Each end of a transfer cart's drive shaft needs a plate that clamps the parts stacked on the shaft. One M16 bolt in the shaft's end pulls it with 70 kN, through a washer pair 25.4 mm across and 3.4 mm thick. At one end the plate bears on a bearing's inner ring of 60 mm bore, and at the other on a hollow shaft of 50 mm bore and 70 mm outside. The shaft stops 2 mm short of both faces. At the bearing end the plate passes through a 74 mm opening, and a cap leaves 31 mm from the ring's face for plate, washers and a 10 mm bolt head. The yearly need is 240, and one design should serve both ends.

The bolt pulls near the centre while the support lies out at the rim, so this is a small plate in hard bending. A plain disc, 70 mm across, suits both ends: it covers the hollow shaft fully, overlaps the bearing ring, and passes the 74 mm opening.

I make it 16 mm thick, which leaves 1.6 mm between bolt head and cap. Across a diameter the 70 kN gives about 220 MPa on average, and I estimate 470 MPa at the edge of the hole. Mild steel would yield there. Heat-treated 42CrMo4, at about 650 MPa, doesn't.

The disc is turned from bar, with 1 mm chamfers and a 17.5 mm hole for the bolt, then zinc-plated. It has no spigot, because the shaft's end must stay clear of it for the clamp to act on the stack alone.

The part in build123d (millimetres):

```python
"""Shaft retainer."""

from build123d import *

BASE = (Align.CENTER, Align.CENTER, Align.MIN)
CLEAR = {3: 3.2, 4: 4.5, 5: 5.5, 6: 6.6, 8: 9, 10: 11, 12: 13.5, 16: 17.5}
RETAINER_D, RETAINER_T = 70, 16  # 470 MPa at the hole with its bolt at 200 N m; heat-treated bar yields at 650


def length(rows):
    return sum(row[1] for row in rows)


def contour(rows, lead, inside=False, start=0):
    """Radius and height of each corner of a stepped shaft or bore, with a lead-in chamfer on every proud edge."""
    points, z, way = [], start, -1 if inside else 1
    for k, (d, long) in enumerate(rows):
        drops = [way * (d - rows[j][0]) / 2 if 0 <= j < len(rows) else 2 * lead for j in (k - 1, k + 1)]
        first, last = (min(lead, long / 3) if drop > lead else 0 for drop in drops)
        points += [(d / 2 - way * first, z), (d / 2, z + first)] if first else [(d / 2, z)]
        z += long
        points += [(d / 2, z - last), (d / 2 - way * last, z)] if last else [(d / 2, z)]
    return points


def turned(outside, inside=None, lead=1):
    """A piece turned about z, standing on z = 0."""
    hollow = contour(inside, lead, True) if inside else [(0, 0), (0, length(outside))]
    with BuildPart() as piece:
        with BuildSketch(Plane.XZ):
            Polygon(*contour(outside, lead), *reversed(hollow), align=None)
        revolve(axis=Axis.Z)
    return piece.part


def boss(d, z0, z1, spots=((0, 0),), mode=Mode.ADD):
    """Adds upright round bosses to the piece being built."""
    with Locations(*[(x, y, z0) for x, y in spots]):
        Cylinder(d / 2, z1 - z0, align=BASE, mode=mode)


def holes(d, z0, z1, spots=((0, 0),)):
    boss(d, z0, z1, spots, Mode.SUBTRACT)


with BuildPart() as plate:
    add(turned([(RETAINER_D, RETAINER_T)]))
    holes(CLEAR[16], 0, RETAINER_T)

result = plate.part
```
